Hold the outer ring of a 52 x 15 ball bearing in its aluminium hub, against up to 120 N along the shaft of a servo motor. The ring stands 0.3 mm proud of the hub, and its flat land begins at 46 mm diameter; inside that, seal, inner ring and a 31 mm shaft must run free. The hub offers three M3 threads on a 58 mm circle at 100, 190 and 325 degrees, the winding begins 6 mm behind the bearing, the place is dry but warm, and 5,000 motors a year each need one.

Everything it touches is flat, so it is a flat plate cut from 3 mm S235 sheet and zinc plated. It needs no die and no machining.

The 46.5 mm bore keeps it off the bearing's seal and leaves up to 2.75 mm of width on the outer ring. The body is a 58 mm disc with three round ears of 4 mm radius, which put metal round the 3.4 mm screw holes only where it is needed.

Because the ring stands 0.3 mm proud, the plate clamps the ring before it can reach the hub. The three screws are unevenly spaced, so of the 120 N the one at 325 degrees takes the most, about 50 N, which is little for an M3. The 3 mm thickness leaves another 3 mm before the winding, enough for low button heads.

The model, in build123d:

```python
"""Bearing retainer."""

from math import cos, radians, sin
from build123d import *

CLEARANCE = {3: 3.4, 4: 4.5, 5: 5.5}
RETAINER_CIRCLE, RETAINER_ANGLES = 58, (100, 190, 325)  # its three screws
RING_RELIEF = 46.5
RETAINER_D = 66
RETAINER_THICK = 3


def polar(radius, angle):
    return radius * cos(radians(angle)), radius * sin(radians(angle))


RETAINER_SCREWS = [polar(RETAINER_CIRCLE / 2, a) for a in RETAINER_ANGLES]

with BuildPart() as retainer:
    with BuildSketch():
        Circle(RETAINER_CIRCLE / 2)
        with Locations(*RETAINER_SCREWS):
            Circle((RETAINER_D - RETAINER_CIRCLE) / 2)
            Circle(CLEARANCE[3] / 2, mode=Mode.SUBTRACT)
        Circle(RING_RELIEF / 2, mode=Mode.SUBTRACT)
    extrude(amount=RETAINER_THICK)

result = retainer.part
```
